The round outer wall of a white mopping robot, 200,000 a year. Datum: floor at the centre; x right, y ahead, z up; angles from +x; millimetres.

- Deck inside: radius 111.4, top at z 51. Four pockets, 5.7 across, floors at z 49, radius 103.5, at 45 degrees and every 90. Screws 2.6 × 10 come from below through 1.6. A notch at the socket, 15 wide, runs in from the edge to x −88.
- Lid: its skirt, radius 96.4 to 98.1, ends at z 60.3. Splashes must not run in under it.
- Two rim pieces stand at z 60; the front one's guard hangs outside, from radius 113.7 out. Their 1.6 mm pegs sit at radius 108, at 20, 60, 90, 120, 160, −5, −60, −90, −120 and −175 degrees.
- Charging socket: M8 neck with flats 7.3 apart, at x −113, y 0, z 50; flange 10.2 across, nut 10 over flats inside.
- A turning disc, radius 109.5, rises inside to z 20.5; the mop beneath it rises to z 13. The mop's fringe stands outside the wall, from radius 115.3 out, and rises to about z 25.
- One side slide is allowed.

This is the largest visible part, and it must also locate the rim and the socket. White ABS from a polished mould needs no paint. The wall is 1.6 mm thick and leans 0.75 degrees, from radius 113.3 at the top to 113.9 at the foot, so it leaves the polish without scuffing. It ends at z 15.5, 2.5 mm above the mop beneath it at its highest, and stands 1.4 mm inside the fringe.

At the top the wall turns inward as a flat ledge to radius 93. The ledge carries the rim pieces, with ten 2.2 mm holes for their pegs, and stiffens the ring. A lip 1.2 mm high on it stands inside the lid's skirt, so splashes meet a step.

Four bosses hang from the ledge into the deck's pockets, each ribbed to the wall.

The one slide forms the socket's hole and a flat face 11 mm across. The hole has two flats, so the socket cannot turn while its nut is tightened. Inside, a flat pad gives the nut a square seat.

CAD program (build123d, mm):

```python
"""Shell."""

import math
from build123d import *

WALL = 1.6
RIB = 1.0  # at its tip
DRAFT = 1
SKIN_DRAFT = 0.75  # polished outer walls
PILOT_D = 2.1
BOSS_D = 5.4
LEAD_IN = 0.4
RIM_R = 115
TOP_Z = 64
RIM_H = 4
LEDGE_Z = TOP_Z - RIM_H
LEDGE_IN_R = 93  # under the lid
SHELL_R = RIM_R - WALL - 0.1
SHELL_Z = 15.5  # the lower edge of shell and bumper, behind the pad's fringe
PEG_R = 108
PEG_HOLE_D = 2.2
BUMPER_PEGS, TRIM_PEGS = (20, 60, 90, 120, 160), (-5, -60, -90, -120, -175)
SHELL_SCREW_R, SHELL_SCREW_Z = 103.5, 49
SOCKET_X = -113.1
SOCKET_Z = 50
SOCKET_WALL = 1.8
SOCKET_SEAT_D = 11
DECK_Z = 49.2
DECK_T = 1.8
DECK_TOP_Z = DECK_Z + DECK_T
LOW = (Align.CENTER, Align.CENTER, Align.MIN)


def lean(height, angle=DRAFT):
    """How far a drafted wall leans over a height."""
    return abs(height) * math.tan(math.radians(angle))


def polar(r, angle):
    return r * math.cos(math.radians(angle)), r * math.sin(math.radians(angle))


def circle_of(r, count, start=0):
    return [polar(r, start + 360 * k / count) for k in range(count)]


def heading(a, b):
    return math.degrees(math.atan2(b[1] - a[1], b[0] - a[0]))


SHELL_SCREWS = circle_of(SHELL_SCREW_R, 4, 45)


def turned(points, mode=Mode.ADD, rounds=()):
    """Revolves a profile of (r, z) about Z; rounds: (corner's index, radius)."""
    with BuildSketch(Plane.XZ, mode=Mode.PRIVATE) as profile:
        Polygon(*points, align=None)
        for k, radius in rounds:
            fillet(profile.vertices().sort_by_distance((*points[k], 0))[0], radius)
    return revolve(profile.sketch, Axis.Z, mode=mode)


def ring_wall(r_in, r_out, root, tip):
    """A round rib with these radii at its tip, drafted on both sides."""
    more = lean(tip - root, DRAFT * 0.6)
    return turned([(r_in - more, root), (r_out + more, root), (r_out, tip), (r_in, tip)])


def bosses(places, d, root, tip, mode=Mode.ADD, draft=DRAFT):
    """Drafted posts of diameter d at their tips; subtracted, they are cored holes."""
    radii = (d / 2 + lean(tip - root, draft), d / 2)
    with Locations(*[(x, y, min(root, tip)) for x, y in places]):
        return Cone(*(radii if tip > root else radii[::-1]), abs(tip - root), align=LOW, mode=mode)


def pin_holes(places, d, mouth, end, lead_in=0.0):
    """Straight holes that pins form, from the mouth to the end."""
    with Locations(*[Location((x, y, mouth), (0 if end > mouth else 180, 0, 0)) for x, y in places]):
        Cylinder(d / 2, abs(end - mouth), align=LOW, mode=Mode.SUBTRACT)
        if lead_in:
            Cone(d / 2 + lead_in, d / 2, lead_in, align=LOW, mode=Mode.SUBTRACT)


def pilots(places, mouth, end):
    """Slightly tapered holes for the tapping screws, each with a lead-in."""
    r, depth = PILOT_D / 2, abs(end - mouth)
    more = lean(depth / 2, 0.6)
    with Locations(*[Location((x, y, mouth), (0 if end > mouth else 180, 0, 0)) for x, y in places]):
        Cone(r + more, r - more, depth, align=LOW, mode=Mode.SUBTRACT)
        Cone(r + more + 0.3, r - more, 0.3 + 2 * more, align=LOW, mode=Mode.SUBTRACT)


def ribs(lines, root, tip, t=RIB, mode=Mode.ADD, draft=DRAFT):
    """Straight drafted ribs, t thick at their tips, each from one point to another."""
    more = 2 * lean(tip - root, draft)
    with BuildSketch(Plane.XY.offset(root), mode=Mode.PRIVATE) as plan:
        for a, b in lines:
            with Locations(((a[0] + b[0]) / 2, (a[1] + b[1]) / 2)):
                Rectangle(math.dist(a, b) + more, t + more, rotation=heading(a, b))
    return extrude(plan.sketch, abs(tip - root), dir=(0, 0, 1 if tip > root else -1), taper=draft, mode=mode)


def spokes(r0, r1, count, start=0):
    return list(zip(circle_of(r0, count, start), circle_of(r1, count, start)))


def socket_seat(reach):
    """The spot face and the hole with two flats for the M8 x 0.75 panel socket, from `reach` outside the wall."""
    face = Plane.YZ.offset(SOCKET_X).shift_origin((SOCKET_X, 0, SOCKET_Z))
    with BuildPart(mode=Mode.PRIVATE) as seat:
        with BuildSketch(face):
            Circle(SOCKET_SEAT_D / 2)
        extrude(amount=-reach)
        with BuildSketch(face):
            Circle(4.1)
            Rectangle(9, 7.5, mode=Mode.INTERSECT)
        extrude(amount=SOCKET_WALL)
    return seat.part


under, foot = LEDGE_Z - WALL, SHELL_R + lean(LEDGE_Z - SHELL_Z, SKIN_DRAFT)
nut_x, nut_z = SOCKET_X + SOCKET_WALL, SOCKET_Z - 6.5
with BuildPart() as shell:
    turned([(LEDGE_IN_R, under), (SHELL_R - WALL, under), (foot - WALL, SHELL_Z + LEAD_IN), (foot - WALL + LEAD_IN, SHELL_Z), (foot, SHELL_Z),
            (SHELL_R, LEDGE_Z), (LEDGE_IN_R, LEDGE_Z)], rounds=[(1, 0.5), (5, 0.5)])
    ring_wall(LEDGE_IN_R + 0.6, LEDGE_IN_R + 0.6 + RIB, LEDGE_Z, LEDGE_Z + 1.2)  # splash lip under the lid
    bosses(SHELL_SCREWS, BOSS_D, under, SHELL_SCREW_Z)
    ribs(spokes(SHELL_SCREW_R, SHELL_R - 1, 4, 45), under, DECK_TOP_Z + 0.5)
    ribs(spokes(LEDGE_IN_R + 4, SHELL_R - 1, 8, 22.5), under, under - 3)
    pilots(SHELL_SCREWS, SHELL_SCREW_Z, under)
    pin_holes([polar(PEG_R, a) for a in BUMPER_PEGS + TRIM_PEGS], PEG_HOLE_D, LEDGE_Z, under, 0.3)
    with BuildSketch(Plane.XY.offset(nut_z)):  # a flat for the socket's nut
        with Locations((nut_x, 0)):
            Rectangle(1.2, 13, align=(Align.MAX, Align.CENTER))
    extrude(amount=under - nut_z)
    add(socket_seat(1), mode=Mode.SUBTRACT)

result = shell.part
```
